Datum: the middle of the window's front edge; x to the rear.
- The part locks a sliding carrier by filling its window between two fixed steel strips.
- Window: 5 mm high, 7.2 mm wide at x = 0, each side opening by 5.5°, 17.2 mm long. Its floor stops at x = 13.5.
- Strips: 1.5 mm thick and 3 mm high, one on each side. They run through the whole window on thin work, but end at x = 13.6 on the thickest.
- Each flank is pressed with up to 15.7 kN, dry. The wedge must not creep out. Every micron worn from both flanks costs about 4 % of the tool's grip.
- A threaded M3 rod, its axis 5 mm below the window's middle, pushes the wedge back 0.8 mm to free it. Its position in the wedge is adjustable.
- A coil spring round the same rod, 5.6 mm inside, pushes the wedge forward.
- 50,000 a year.

Wear decides the material: 16MnCr5, case-hardened, with ground flanks. The rest is metal injection moulded to shape, since a lug and a boss hang off the taper.

The flanks follow the window at 5.5° a side, a slope of 0.096. Dry steel, taken at a friction of 0.2, can't slide out of that. Behind a 1 mm lead-in, the wedge grows from 4.4 mm to 7.6 mm thick over 16.7 mm. With strips along the whole window, pressure on a flank is 15,700/(3 × 16.2) = about 320 MPa. On the thickest work the strips cover only 12.6 mm behind the lead-in, and it rises to 15,700/(3 × 12.6) = about 415 MPa, still far below what a hardened case bears. Height is 4.7 mm, which leaves 0.15 mm above and below.

A lug 1.9 mm thick drops behind the end of the window's floor, 2.3 mm clear of it, and reaches the rod's axis. Behind it a boss, 5.2 mm across and 3 mm long, centres the spring and lengthens the M3 thread to 4.9 mm. The faces are blackened without oil, to keep their friction.

The model, in FreeCAD:

```python
"""Floating wedge. x to the rear, y up, z across; the middle of the window's front edge lies at (-0.5, 12.5, 0)."""

from math import radians, tan
import FreeCAD as App
import Part
from FreeCAD import Vector

PLAY = 0.15
MOULD_DRAFT = 0.6
FRAME_SHEET = 2
FRAME_HALF = 9
INSIDE_HALF = FRAME_HALF - FRAME_SHEET
WEDGE_ANGLE = 11
CARRIER_FRONT = -0.5
WINDOW_FLOOR = 10
WINDOW_ROOF = 15
WINDOW_MIDDLE = (WINDOW_FLOOR + WINDOW_ROOF) / 2
WEDGE_TIP_HALF, WEDGE_LEAD, WEDGE_LUG, WEDGE_LUG_HALF, WEDGE_REAR, WEDGE_BOSS = 2.1, (1, 0.6), 15.3, 3.5, 17.2, (5.2, 3)
ROD_HEIGHT = 7.5
ROD_THREAD = (3, 15.3, 22)


def wedge_half(x):
    return WEDGE_TIP_HALF + (x - CARRIER_FRONT) * tan(radians(WEDGE_ANGLE / 2))


def section(outline, inset, z):
    """The outline at height z, moved in by inset; its radii run anticlockwise from the lower front corner, 0 is sharp."""
    front, bottom, rear, top, radii = outline
    corners = [(front, bottom), (rear, bottom), (rear, top), (front, top)]
    ways = [Vector(-1, 0, 0), Vector(0, -1, 0), Vector(1, 0, 0), Vector(0, 1, 0)]
    rounds = []
    for i, ((x, y), r) in enumerate(zip(corners, radii)):
        start, end = ways[i], ways[(i + 1) % 4]
        centre = Vector(x, y, z) - (start + end) * (r or inset)
        radius = r - inset if r else 0
        rounds.append((centre, radius, centre + start * radius, centre + end * radius))

    edges = []
    for i, (centre, radius, start, end) in enumerate(rounds):
        if radius:
            edges.append(Part.makeCircle(radius, centre, Vector(0, 0, 1), (180 + 90 * i) % 360, (180 + 90 * i) % 360 + 90))
        edges.append(Part.makeLine(end, rounds[(i + 1) % 4][2]))
    return Part.Wire(edges)


def prism(outline, half, draft):
    """An outline carried to both sides of the middle plane."""
    inset = half * tan(radians(draft))
    side = Part.makeLoft([section(outline, 0, 0), section(outline, inset, half)], True, True)
    return side.fuse(side.mirror(Vector(0, 0, 0), Vector(0, 0, 1)))


def tapered(plan):
    """A block whose half thickness follows plan, (x, half)."""
    points = [Vector(x, -80, -half) for x, half in plan] + [Vector(x, -80, half) for x, half in plan[::-1]]
    return Part.Face(Part.makePolygon(points + points[:1])).extrude(Vector(0, 160, 0))


def wedge_body():
    """A taper with a lead-in, and a lug with a boss that carries the rod and centres the spring."""
    under, top, (lead, lead_depth), (boss, boss_length) = WINDOW_FLOOR + PLAY, WINDOW_ROOF - PLAY, WEDGE_LEAD, WEDGE_BOSS
    flank, foot = [(x, wedge_half(x)) for x in (CARRIER_FRONT + lead, WEDGE_REAR)], ROD_HEIGHT - boss / 2 - 0.2
    r = 0.5

    body_outline = (CARRIER_FRONT, under, WEDGE_REAR, top, (r, 0, r, r))
    lug_outline = (WEDGE_LUG, foot, WEDGE_REAR, WINDOW_MIDDLE, (r, r, 0, 0))
    spring_boss = Part.makeCylinder(boss / 2, boss_length + 1, Vector(WEDGE_REAR - 1, ROD_HEIGHT, 0), Vector(1, 0, 0))
    return (
        prism(body_outline, INSIDE_HALF, MOULD_DRAFT)
        .common(tapered([(CARRIER_FRONT, WEDGE_TIP_HALF - lead_depth), *flank]))
        .fuse(prism(lug_outline, WEDGE_LUG_HALF, MOULD_DRAFT))
        .fuse(spring_boss)
    )


rod_hole = Part.makeCylinder(
    ROD_THREAD[0] / 2,
    WEDGE_REAR + WEDGE_BOSS[1] - WEDGE_LUG + 2,
    Vector(WEDGE_LUG - 1, ROD_HEIGHT, 0),
    Vector(1, 0, 0),
)

result = wedge_body().cut(rod_hole).removeSplitter()
Part.show(result)
```
